We need a lashing point for the rear of a 1.1 t tracked machine on a trailer; two per machine, 600 a year. It joins a horizontal guard plate, 6 mm thick. Take the plate's rear edge, at its underside, as datum. The plate runs more than 200 mm forward from there. A motor body of 116 mm diameter lies across the machine above it, with its axis 52 mm ahead and 71 mm up; stay clear of it. The ground is 79 mm below the datum, and nothing may hang lower than 29 mm under the plate. The lashing hook is up to 25 mm thick and must go in from the side. Braking at 0.8 g puts 6 kN on each point, pulling rearward and down at up to 45°. Expect mud, stones and road salt.

The strap pulls behind the plate's edge, so the eye is a lever and needs a long root. I cut it from 10 mm S355 by laser as one flat piece, welded upright under the guard. The 30 mm hole lies 46 mm behind the edge and 6 mm above the underside, in a rim of 28 mm radius. The eye stays 25 mm clear of the motor.

From the rim a rib runs 180 mm forward under the plate, 22 mm deep and tapering to 8 mm at its front end. It stays inside the 29 mm allowed. A step behind it bears on the plate's rear edge.

The weakest section is at that edge, 28 mm high. The downward 4.2 kN on 46 mm bends it with 195 N m, or 149 MPa; the rearward pull brings that to about 210 MPa. Beside the hole, 2 x 13 x 10 mm carries 6 kN at 23 MPa.

The model, in CadQuery:

```python
"""Rear eye. Ties the machine down to the rear. x runs forward, and z up from the guard's underside, along which its rib runs; the guard's rear edge lies at x = -520."""

import math
import cadquery as cq

GUARD_X = (-520, -280)
GUARD_T = 6
REAR_EYE = (-566, 30, 28)
REAR_EYE_RIB = (180, 22)
LUG_T = 10

(x, hole, r), (length, depth), edge = REAR_EYE, REAR_EYE_RIB, GUARD_X[0]

# The eye's centre is level with the guard's top, from where a straight edge rises to touch the eye.
touch = math.acos(r / (edge - 10 - x))

lug = (
    cq.Workplane("XZ", origin=(0, LUG_T / 2, 0))
    .moveTo(x, -depth)
    .lineTo(edge + length / 2, -depth)
    .lineTo(edge + length, -8)
    .lineTo(edge + length, 0)
    .lineTo(edge, 0)
    .lineTo(edge, GUARD_T)
    .lineTo(edge - 10, GUARD_T)
    .lineTo(x + r * math.cos(touch), r - depth + r * math.sin(touch))
    .threePointArc((x - r, r - depth), (x, -depth))
    .close()
    .moveTo(x, r - depth)
    .circle(hole / 2)
    .extrude(LUG_T)
)
lug = lug.edges(cq.selectors.NearestToPointSelector((edge + length / 2, 0, -depth))).fillet(60)
lug = lug.edges(cq.selectors.NearestToPointSelector((edge - 10, 0, GUARD_T))).fillet(8)

result = lug
```
